- Holds the foot of a robot's battery on its chassis. Staff change the pack from above, almost without seeing the seat.
- Datum: the middle of the pack, on the chassis plate's top.
- Pack: 104 mm fore and aft, 186 mm across, 170 mm high, 6 kg. A strap above holds it down, and an opening in the deck, 136 mm up, guides it sideways.
- Foam strips, 130 x 14 x 3 mm, go at the front and back of the pack, squeezed to 2 mm.
- The chassis has M5 threads 38 mm ahead and behind, 103 mm either side.
- Pillars of 12 mm diameter stand 19 mm ahead, 112 mm either side.
- Load: if the robot is tipped over, the pack's full 59 N against one wall.
- Indoors. 100 a year.

Someone lowering 6 kg into a dark base needs a seat that finds the pack. The tray is a shallow channel of 2 mm mild steel, laser cut, bent and powder coated.

The walls stand 108 mm apart inside: the pack plus 2 mm of squeezed foam at each end. They are 22 mm high, then flare outward by 30° for another 10 mm. The mouth is about 118 mm wide, so a pack that comes down 7 mm off still slides in.

The walls are 140 mm long, 10 mm more than the foam. If the robot falls, 59 N at mid-height bends a wall by about 59 x 11 = 650 N mm. Over 140 x 2² / 6 = 93 mm³ that is 7 MPa, so no ribs are needed.

Four ears, 20 mm wide, reach out sideways to the M5 points, where a screwdriver has room beside the walls. As separate ears, not one wide flange, they pass the pillars with 3 mm to spare.

The part in OpenSCAD (millimetres):

```openscad
// Battery tray. Lies on the chassis. Its flared lips lead the battery in between two foam liners; the battery is lifted out through the opening in the deck.

$fn = 96;
eps = 0.01;

BATTERY = [104, 186, 170];
TRAY_T = 2;
TRAY_EARS = [38, 20, 103];
BATTERY_ROOM = 2;
TRAY_WALL = [140, 22];
TRAY_FLARE = [10, 30];
CLEARANCE_5 = 5.5;
SIDES = [-1, 1];

ear_x = TRAY_EARS[0];
ear_w = TRAY_EARS[1];
screw_y = TRAY_EARS[2];
length = TRAY_WALL[0];
height = TRAY_WALL[1];
lip = TRAY_FLARE[0];
flare = TRAY_FLARE[1];
half = BATTERY[0] / 2 + BATTERY_ROOM + TRAY_T;
floor_bend = 2 * TRAY_T;  // outer radius, floor to wall
lip_bend = TRAY_T;        // outer face radius, wall to lip

function arc(center, r, from, to, steps = 24) =
    [for (i = [0:steps]) let (a = from + (to - from) * i / steps) center + r * [cos(a), sin(a)]];

function reversed(points) = [for (i = [len(points) - 1:-1:0]) points[i]];

function mirrored(points) = [for (p = points) [-p[0], p[1]]];

// One face of the right wall, from the floor up to the lip, at a depth into the sheet.
function wall(depth) = concat(
    arc([half - floor_bend, floor_bend], floor_bend - depth, -90, 0),
    arc([half + lip_bend, height - lip_bend * tan(flare / 2)], lip_bend + depth, 180, 180 - flare),
    [[half + lip * sin(flare) - depth * cos(flare), height + lip * cos(flare) + depth * sin(flare)]]
);

// The edge of a bent sheet.
module strip(thickness) {
    outside = wall(0);
    inside = wall(thickness);
    polygon(concat(
        outside,
        reversed(inside),
        mirrored(inside),
        reversed(mirrored(outside))
    ));
}

module rounded_rectangle(size, r) {
    offset(r = r)
        square([size[0] - 2 * r, size[1] - 2 * r], center = true);
}

difference() {
    union() {
        rotate([90, 0, 0])
            linear_extrude(length, center = true)
                strip(TRAY_T);

        for (x = SIDES)
            translate([x * ear_x, 0, 0])
                linear_extrude(TRAY_T)
                    rounded_rectangle([ear_w, 2 * screw_y + 16], 6);
    }

    for (x = SIDES, y = SIDES)
        translate([x * ear_x, y * screw_y, -eps])
            cylinder(d = CLEARANCE_5, h = TRAY_T + 2 * eps);
}
```
